Part of a slipping clutch, 3,000 wanted a year. When a robot's wrist joint loses power, a steel star on the motor shaft is stopped by a pin, and the shaft may then slip past it under shock. Your part presses on the star from above and must turn with the shaft.

The star's hub is Ø33 with a 25.2 bore. Through it stands a Ø25 hub with two flats 23 across, which turns with the shaft. A wave spring pushes down with 150 N through a steel shim. Ring and shim together have 2.0 mm of height, and the shims come from 0.1 to 1 mm thick so that the slip torque can be set.

Your face carries half the slip torque, 0.35 N m at the most, at up to 3,750 rpm for a moment. Lightly greased, 0 to 50 °C.

The ring rubs on steel, so I take phosphor bronze, which slides on it without seizing. It is flat and has one thickness, so it is laser-cut from sheet. Tumbling takes off the burr that would otherwise score the star.

At 1.5 thick it leaves 0.5 for the shim, in the middle of the shims' range, so the torque can be set up or down.

The outside is Ø33, to cover the star's hub fully. The bore is 25.2, with two flats 23.2 across, 0.1 clear on each side. The ring slides down freely as the spring follows wear, yet cannot turn on the hub.

The flats are 9.8 long, so 0.35 N m puts about 36 N on each (0.35 / 9.8 mm), which is little for a 1.5 mm edge.

The part in CadQuery (millimetres):

```python
"""Small pressure ring."""

import cadquery as cq


class SMALL:  # J4, J5, J6
    star_hub = 33
    brake_seat = 25


STAR_THICK = 1.5
HUB_FLAT = 1
BRAKE_PLAY = 0.2
s = SMALL

seat_radius = (s.brake_seat + BRAKE_PLAY) / 2

result = (
    cq.Workplane("XY")
    .circle(s.star_hub / 2)
    .circle(seat_radius)
    .extrude(STAR_THICK)
    .pushPoints([(seat_radius, 0), (-seat_radius, 0)])
    .rect(2 * HUB_FLAT, s.brake_seat / 2)
    .extrude(STAR_THICK)
)
```
